Plates and bowls must not slide on a serving robot's trays while it brakes at 0.8 m/s² on a 5 degree ramp, and this loose cover of the tray's floor is what holds them. From the tray's centre, the floor reaches out to a rim at 222.6 mm, cut straight 199.6 mm in front with rounded corners; a cove of 1 mm radius runs along the rim's foot, and inside it the floor is flat. Four screw wells, 9.5 mm across, lie at 30 mm to each side, 150 mm forward, and at 125 mm to each side, 10 mm forward; above the screw heads 4.3 mm of each is free. On both sides, 52 to 64 degrees from the front, the rim has a gap, and outside 214 mm the floor drops away there so that crumbs can be wiped out. Hot dishes weigh up to 10 kg in all. Staff lift the cover out to wash it. Yearly need: 3,000.

The dishes need a friction of 0.8 / 9.81 + tan 5° = 0.17 to stay put. Silicone should give far more on clean porcelain, though greasy plates are to be tested. It also stands hot dishes and washing.

The sheet is 1.5 mm thick and follows the floor's outline with about 1 mm of play, so it drops in easily. At the two gaps its edge overhangs the lowered floor, and crumbs fall off it instead of creeping under.

On top are 43 ribs, 0.6 mm high, 4 mm wide and 10 mm apart, which lift a dish out of a thin spill. They run front to back, so a cloth drawn along them clears the grooves. They stop 6 mm short of the edge.

Underneath, four studs of 9.3 mm plug the screw wells. They keep dirt out and hold the mat in place. They are 3 mm long, so they stay clear of the screws, and hollow, so they give a little.

Compression moulding forms ribs and studs together.

CAD program (CadQuery, mm):

```python
"""Mat."""

import math
import cadquery as cq

WALL = 3
TRAY_R = 226
TRAY_Y = 24
MAT = 1.5
MAT_RIB_H, MAT_RIB_W, MAT_RIB_PITCH, MAT_BORDER = 0.6, 4, 10, 6
TRAY_SCREWS = ((-30, -150), (30, -150), (-125, -10), (125, -10))
COLUMN_BACK_Y = -180
TRAY_FRONT = COLUMN_BACK_Y + 1 - TRAY_Y


def boss(d, height, pilot):
    """A drafted boss that hangs from z = 0, d across at its tip, with a hole cored right through."""
    return (
        cq.Workplane("XZ")
        .polyline([
            (pilot / 2 - 0.009 * height, 0),
            (d / 2 + 0.012 * height, 0),
            (d / 2, -height),
            (pilot / 2, -height),
        ])
        .close()
        .revolve(360, (0, 0), (0, 1))
    )


def tray_plan(radius, front, corner=20):
    """A disc cut off straight at the front, with rounded corners."""
    y = front + corner
    x = math.sqrt((radius - corner) ** 2 - y**2)
    k = radius / (radius - corner)
    return (
        cq.Workplane("XY")
        .moveTo(-x, front)
        .lineTo(x, front)
        .tangentArcPoint((k * x, k * y), relative=False)
        .threePointArc((0, radius), (-k * x, k * y))
        .tangentArcPoint((-x, front), relative=False)
        .close()
    )


def make_mat():
    """Ribbed from front to back; four hollow studs stop up the tray's screw wells and keep it in place."""
    edge = WALL + 1.5
    count = 2 * round((TRAY_R - edge - MAT_BORDER) / MAT_RIB_PITCH) - 1
    profiles = (
        cq.Sketch()
        .rarray(MAT_RIB_PITCH, 1, count, 1)
        .trapezoid(MAT_RIB_W, MAT_RIB_H, 60)
    )
    ribs = (
        cq.Workplane("XZ", origin=(0, 0, MAT + MAT_RIB_H / 2))
        .placeSketch(profiles)
        .extrude(TRAY_R, both=True)
        .intersect(tray_plan(TRAY_R - edge - MAT_BORDER, TRAY_FRONT + edge + MAT_BORDER).extrude(MAT + 1))
    )
    studs = cq.Workplane("XY").pushPoints(TRAY_SCREWS).eachpoint(boss(9.3, 3, 6.3).val())
    return tray_plan(TRAY_R - edge, TRAY_FRONT + edge).extrude(MAT).union(ribs).union(studs)


result = make_mat()
```
